On the left tilt arm of a patrol robot's camera head, a 5 mm cable comes out of the hollow shaft's end and climbs to a plug under the head; it needs a cover, 60 a year, that keeps hands and branches off it outdoors and swings with the arm. Taking the tilt axis on the arm's outer face as datum, the arm is 36 mm wide with a round lower end and has M3 threads 13 mm to each side, 24 up; the head's foot has its underside 59 up and stands out 18 mm, and the plug, 10 mm across, hangs 28 mm down from it, 9 mm out from the face.

The cable carries no load, so the cover only has to be smooth and closed towards the outside. It is sintered from PA12, filled and painted, which needs no tool for 60 pieces.

A channel 18 mm wide stands out 18 mm, flush with the foot. Its 2 mm walls leave 14 × 16 mm inside, 2 mm clear on each side of the plug. The back lies open against the arm, so the duct goes on after the cable is plugged in. The top is open too and ends 0.3 mm under the foot.

The lower outer corner is rounded at 14 mm. It stays clear of the cable, which turns upward by itself between the shaft and the plug, and leaves nothing to catch. A 2 mm flange, 1 mm inside the arm's sides and round at its lower end too, takes the two screws.

The model, in build123d:

```python
"""Cable duct. The origin is on the tilt axis, 72 mm inside the arm's outer face; Y points outward and Z up."""

import math
from build123d import *

CLEAR = {2.5: 2.9, 3: 3.4, 4: 4.5, 5: 5.5, 6: 6.6, 8: 9}
ARM_Y = 60
ARM_T = 12
ARM_R = 18
FOOT_Y = 90
FOOT_T = 6
DUCT_W = 18
DUCT_WALL = 2
DUCT_SCREWS = (26, 24)
HEAD_Z = 65


def both_sides(half, axis=1):
    """A whole outline from one half of it."""
    other = [tuple(-v if i == axis else v for i, v in enumerate(p)) for p in half[::-1] if abs(p[axis]) > 1e-6]
    return list(half) + other


def outline(plane, corners):
    """A face on the plane through corners (u, v) or (u, v, radius)."""
    spots, edges, ends = [Vector(*c[:2]) for c in corners], [], []
    for k, corner in enumerate(corners):
        here, radius = spots[k], corner[2] if len(corner) > 2 else 0
        a, b = (spots[k - 1] - here).normalized(), (spots[(k + 1) % len(spots)] - here).normalized()
        half = math.acos(max(-1, min(1, a.dot(b)))) / 2
        reach = radius / math.tan(half) if radius else 0
        ends.append((here + a * reach, here + b * reach))
        if radius:
            edges.append(Edge.make_three_point_arc(ends[k][0], here + (a + b).normalized() * (radius / math.sin(half) - radius), ends[k][1]))
    edges += [Edge.make_line(ends[k - 1][1], ends[k][0]) for k in range(len(ends)) if (ends[k - 1][1] - ends[k][0]).length > 1e-6]
    face = Face(Wire(edges))
    return plane * (face if face.normal_at().Z > 0 else -face)


class Rod(BasePartObject):
    """A cylinder along z."""
    def __init__(self, d, start, end, mode=Mode.ADD):
        super().__init__(Solid.make_cylinder(d / 2, abs(end - start), Plane.XY.offset(min(start, end))), mode=mode)


def facing(point, way, x_way=None):
    """A place whose z points the given way."""
    return Plane(origin=point, z_dir=way, x_dir=x_way).location


SIDES = (1, -1)
DUCT_HOLES = [facing((s * DUCT_SCREWS[0] / 2, ARM_Y + ARM_T, DUCT_SCREWS[1]), (0, 1, 0)) for s in SIDES]
TILT_END = ARM_Y + ARM_T

top, back = HEAD_Z - FOOT_T - 0.3, TILT_END
side = lambda wall: [(back, wall - 12), (FOOT_Y - wall, wall - 12, 14 - wall), (FOOT_Y - wall, top), (back, top)]
with BuildPart() as duct:
    extrude(outline(Plane.XZ.offset(-back), both_sides([(ARM_R - 1, DUCT_SCREWS[1] + 6, 4), (ARM_R - 1, 1 - ARM_R, ARM_R - 1)], 0)), -DUCT_WALL)
    extrude(outline(Plane.YZ, side(0)), DUCT_W / 2, both=True)
    extrude(outline(Plane.YZ, side(DUCT_WALL)), DUCT_W / 2 - DUCT_WALL, both=True, mode=Mode.SUBTRACT)
    with Locations(*DUCT_HOLES):
        Rod(CLEAR[3], 0, DUCT_WALL, Mode.SUBTRACT)

result = duct.part
```
